6,000 a year are wanted of the seal between an actuator's extruded tube and its front cap, outdoors at IP65. The tube's end measures 54 x 70 mm with 5 mm corner radii and has a 48 mm square room; two sensor lips stand a further 5 mm out from one 70 mm side. In each 54 mm side a dovetail channel runs in to y = ±27, with a mouth 22 mm wide. The cap's round spigot, 47.6 mm across, enters the room, and four M5 screws at (±22, ±30) clamp the joint directly. The faces must settle 0.45 mm apart and stay there, since the cap is the rod's end stop.

The screws clamp straight through this seal, with no metal stop beside it. Rubber would keep yielding and the screws would lose their tension. Vulcanised fibre, 0.5 mm thick, settles at 0.45 mm and creeps little. It swells when wet, so its thickness outdoors is to be tested.

Between the square room and the channels the tube offers a land of only 3 mm, so the gasket has to cover all of it. Its outline is that of the tube's end, channels included, but without the sensor lips, which lie outside the land and need no seal. Its bore is 47.6 mm, the spigot's own size, so the spigot centres it and it reaches right across the land; the narrowest web there is 3.2 mm.

The screw holes are 5.5 mm and share their centres with the corner radii, which leaves an even 2.25 mm round each corner. That is thin for a steel-rule die, but thin fibre sheet is stiff enough to be cut so.

The model, in CadQuery:

```python
"""Cap gasket."""

import cadquery as cq

BOLTS = [(x, y) for x in (-22, 22) for y in (-30, 30)]
CLEAR = {4: 4.5, 5: 5.5}  # ISO 273 holes
GASKET = 0.5
TUBE_ROOM = 48  # square: it guides the nut and keeps it from turning
PILOT_D = TUBE_ROOM - 0.4
CHANNEL = [(-18, 33.2, 1), (-11, 31.5, 0.6), (-13, 27, 0.5), (13, 27, 0.5), (11, 31.5, 0.6), (18, 33.2, 1)]
TUBE_BODY = [(-27, 35, 5), (-19.5, 35, 3), *CHANNEL, (19.5, 35, 3), (27, 35, 5)]


def both_sides(half):
    return [(x, -y, r) for x, y, r in half] + half[::-1]


def profile_plate(half, thickness):
    corners = both_sides(half)
    plate = cq.Workplane("XY").polyline([(x, y) for x, y, _ in corners]).close().extrude(thickness)
    for x, y, r in corners:
        corner = cq.selectors.NearestToPointSelector((x, y, thickness / 2))
        plate = plate.edges("|Z").edges(corner).fillet(r)
    return plate


hole = PILOT_D
thickness = GASKET
bolt_hole = CLEAR[5]

result = (
    profile_plate(TUBE_BODY, thickness)
    .faces(">Z")
    .workplane(origin=(0, 0, 0))
    .hole(hole)
    .pushPoints(BOLTS)
    .hole(bolt_hole)
)
```
